- Carries a surgical robot arm, a monitor and a marker strut on top of a cart's frame.
- Datum: the arm's axis on the upper face; x runs toward the operator.
- Arm: six M8 screws and two 8 mm dowels, all on a 102 mm circle; its leads go down through the middle.
- Four posts below, one M12 each, at x = -50 and 470, y = ±175.
- Monitor socket at x = 356: three M6 on a 37 mm circle, lead in the middle.
- Strut at (-50, -124): two M8, 15 mm to each side in y.
- A moulded deck lies flat on the plate, partly over the posts: M5 at x = 20, 210 and 400, y = ±198.
- An earth lead is screwed on from below, M4 at (420, 130).
- The stretched arm applies 67 Nm in any direction. Its guide, 0.94 m out, may shift 0.5 mm from that.
- The cart's shells leave 223 mm each side of the centre line.
- 60 a year.

Stiffness sets the thickness. With the arm out sideways, 67 Nm acts midway between two posts 350 mm apart. For a 200 mm wide strip, 20 mm thick, the tilt is ML/12EI = 0.0002 rad, or 0.2 mm at the guide; out over the table, with posts 520 mm apart, it is about 0.4 mm. A 10 mm plate would tilt eight times as much.

The outline and the two lead openings, 70 mm for the arm and 22 mm for the monitor, are laser-cut from 6061 plate, which needs no tooling. The bolt holes are drilled in a jig, so arm, strut and monitor keep their places from cart to cart. The arm's dowel holes are 0.02 mm under size and hold the dowels tight.

The deck lies over the post screws, so their heads sink into 12.5 mm counterbores; an M12 head is 12 mm high. An M4 thread underneath takes an earth lead. The plate is 440 mm wide, inside the shells.

The part in FreeCAD (millimetres):

```python
"""Top plate. z = 0 is its upper face; the arm's axis stands at x = -270, so each x here is 270 less than in the brief."""

import math
import FreeCAD as App
import Part
from FreeCAD import Vector

SIDES = (-1, 1)


def polar(radius, angle, centre=(0, 0)):
    return centre[0] + radius * math.cos(math.radians(angle)), centre[1] + radius * math.sin(math.radians(angle))


def circle_of(diameter, count, first=0.0):
    """Evenly spaced spots on a bolt circle."""
    return [polar(diameter / 2, first + 360 * k / count) for k in range(count)]


def grid(across, along, centre=(0, 0)):
    """The corners of a rectangle, as spots."""
    return [(centre[0] + u * across / 2, centre[1] + v * along / 2) for u, v in ((-1, -1), (1, -1), (1, 1), (-1, 1))]


def mirrored(half):
    """The corners of an outline that is symmetric about its first axis, from those of its lower half."""
    return [*half, *((c[0], -c[1], *c[2:]) for c in reversed(half))]


PITCH = {2: 0.4, 2.5: 0.45, 3: 0.5, 4: 0.7, 5: 0.8, 6: 1.0, 8: 1.25, 10: 1.5, 12: 1.75}
CLEAR = {2: 2.4, 2.5: 2.9, 3: 3.4, 4: 4.5, 5: 5.5, 6: 6.6, 8: 9, 10: 11, 12: 13}
TIGHT = 0.02
ARM_X = -270
FOOT_CIRCLE = 102
PLATE_EYE = 70
FOOT_BOLTS, FOOT_DOWELS = circle_of(FOOT_CIRCLE, 6), circle_of(FOOT_CIRCLE, 2, 90)
KINK_X = 88
TOP_EARTH = (150, 130)
POSTS = grid(520, 350, (-60, 0))
TOP_PLATE = 20
TOP_PLAN = mirrored([(-368, -140, 10), (-341, -194, 10), (-294, -220, 20), (KINK_X, -220, 20), (228, -203, 12)])
DECK_SCREWS = [(x, side * 198) for side in SIDES for x in (-250, -60, 130)]
MONITOR_POST = (86, 0)
SOCKET_SCREWS = circle_of(37, 3)
STRUT_AT = (-320, -124)
STRUT_SCREWS = [(0, -15), (0, 15)]
UP, DOWN = Vector(0, 0, 1), Vector(0, 0, -1)


def outline(corners, z):
    """A level face through corners (x, y, radius)."""
    points = [Vector(x, y, z) for x, y, _ in corners]
    runs = []
    for k, here in enumerate(points):
        radius = corners[k][2]
        back = (points[k - 1] - here).normalize()
        on = (points[(k + 1) % len(points)] - here).normalize()
        half = back.getAngle(on) / 2
        reach, bulge = radius / math.tan(half), radius / math.sin(half) - radius
        runs.append((here + back * reach, here + (back + on).normalize() * bulge, here + on * reach))
    edges = []
    for run, following in zip(runs, runs[1:] + runs[:1]):
        edges.append(Part.Arc(*run).toShape())
        edges.append(Part.LineSegment(run[-1], following[0]).toShape())
    return Part.Face(Part.Wire(edges))


def drill(shape, spots, diameter, depth, centre=(0, 0), z=0, direction=DOWN):
    """Cuts holes at spots around a centre, from height z."""
    return shape.cut([
        Part.makeCylinder(diameter / 2, depth, Vector(centre[0] + x, centre[1] + y, z), direction)
        for x, y in spots
    ])


def tap(shape, spots, size, depth, z, direction):
    """Blind threads, drilled three pitches deeper."""
    shape = drill(shape, spots, size, depth, z=z, direction=direction)
    return drill(shape, spots, size - PITCH[size], depth + 3 * PITCH[size], z=z, direction=direction)


def top_plate_blank():
    plate = outline(TOP_PLAN, -TOP_PLATE).extrude(Vector(0, 0, TOP_PLATE))
    plate = drill(plate, [(ARM_X, 0)], PLATE_EYE, TOP_PLATE)  # passes the arm's leads
    return drill(plate, [MONITOR_POST], 22, TOP_PLATE)


def make_top_plate():
    plate = top_plate_blank()
    plate = drill(plate, POSTS, 20, 12.5)
    plate = drill(plate, POSTS, CLEAR[12], TOP_PLATE)
    plate = drill(plate, FOOT_BOLTS, CLEAR[8], TOP_PLATE, (ARM_X, 0))
    plate = drill(plate, FOOT_DOWELS, 8 - TIGHT, TOP_PLATE, (ARM_X, 0))
    plate = drill(plate, SOCKET_SCREWS, CLEAR[6], TOP_PLATE, MONITOR_POST)
    plate = drill(plate, DECK_SCREWS, CLEAR[5], TOP_PLATE)
    plate = drill(plate, STRUT_SCREWS, CLEAR[8], TOP_PLATE, STRUT_AT)
    plate = tap(plate, [TOP_EARTH], 4, 10, -TOP_PLATE, UP)
    return plate.removeSplitter()


result = make_top_plate()
Part.show(result)
```
